A rover's wheel needs cross bars that bite into ash and lava across its whole 134 mm tread. Each bar is riveted to a 0.5 mm titanium band of 104 mm outer radius, with 2.5 mm rivets 60 mm either side of the wheel's mid-plane and, on every second bar, also at 6 mm, all on one line across the tread. At mid-plane it passes under a 3 mm toothed strip. The strip's notch leaves 1.1 mm of height from 4.8 mm on one side of the rivet line to 6.4 mm on the other, and 5.5 mm of height from 4.2 to 6.4 mm on that other side. At peak torque one bar may take the wheel's whole thrust of 97 N, on a stone that touches only 20 mm of it. We need 96 a year.

The notch allows a thin foot and one upright blade, so an angle strip fits. I cut it from 0.8 mm grade 2 titanium and bend it once. It matches the band, so the two don't corrode each other. An inside radius of 0.8 mm is tight for this grade, which is usually bent to twice its thickness, so the bend has to be tested for cracks.

The flat foot is 9 mm wide, with the rivets on its centre line. The blade stands 5.2 mm above the band, just under the notch's 5.5. At 136 mm the bar covers the tread with 1 mm over at each end.

If a stone loads 20 mm of the blade's tip with 97 N, the bend sees 97 × 4.8 / (20 × 0.8² / 6) = 218 MPa, below the roughly 275 MPa at which this grade yields. All four 2.6 mm holes are in every bar, so one pattern fits every position.

The model, in build123d:

```python
"""Grouser. x starts at the foot's free edge, so the rivet line lies at x = 4.5; y = 0 is the wheel's mid-plane, and the foot rests on the band at z = 0."""

from functools import cache
from build123d import *

GROUSER_T = 0.8
GROUSER_L = 136
GROUSER_H = 5.2
FOOT = 9
RIVET_HOLE, END_RIVET, SPOKE_RIVET = 2.6, 60, 6


def lifted(spots, height):
    return [s * Pos(0, 0, height) for s in spots]


def holes(spots, d, depth):
    """Holes into the work, or out of it where depth is negative."""
    with Locations(*lifted(spots, -depth / 2)):
        Cylinder(d / 2, abs(depth), mode=Mode.SUBTRACT)


def fold_planes(t, path):
    """A bent strip is a list of flat lengths and (angle, inside radius) bends, from the origin along +X. Gives the underside's frame at the start of each, and at the end."""
    frames = [Location()]
    for item in path:
        if isinstance(item, tuple):
            centre = item[1] + t if item[0] > 0 else -item[1]
            frames.append(frames[-1] * Pos(0, 0, centre) * Rot(0, -item[0], 0) * Pos(0, 0, -centre))
        else:
            frames.append(frames[-1] * Pos(item, 0, 0))
    return frames


def folded(t, path):
    """The section of that strip."""
    frames = fold_planes(t, path)
    point = lambda frame, z: ((p := (frame * Pos(0, 0, z)).position).X, p.Z)
    with BuildSketch(Plane.XZ) as sketch:
        with BuildLine():
            for z in (0, t):
                for item, a, b in zip(path, frames, frames[1:]):
                    if isinstance(item, tuple):
                        ThreePointArc(point(a, z), point(a * fold_planes(t, [(item[0] / 2, item[1])])[1], z), point(b, z))
                    else:
                        Line(point(a, z), point(b, z))
            for frame in (frames[0], frames[-1]):
                Line(point(frame, 0), point(frame, t))
        make_face()
    return sketch.sketch


def on_flat(t, path, index, points):
    """Places on the upper face of one flat of a strip."""
    return [fold_planes(t, path)[index] * Pos(s, y, t) for s, y in points]


GROUSER = [FOOT, (90, GROUSER_T), GROUSER_H - 2 * GROUSER_T]


@cache
def make_grouser():
    with BuildPart() as grouser:
        extrude(folded(GROUSER_T, GROUSER), GROUSER_L / 2, both=True)
        holes(on_flat(GROUSER_T, GROUSER, 0, [(FOOT / 2, side * y) for y in (END_RIVET, SPOKE_RIVET) for side in (-1, 1)]), RIVET_HOLE, GROUSER_T)
    return grouser.part


result = make_grouser()
```
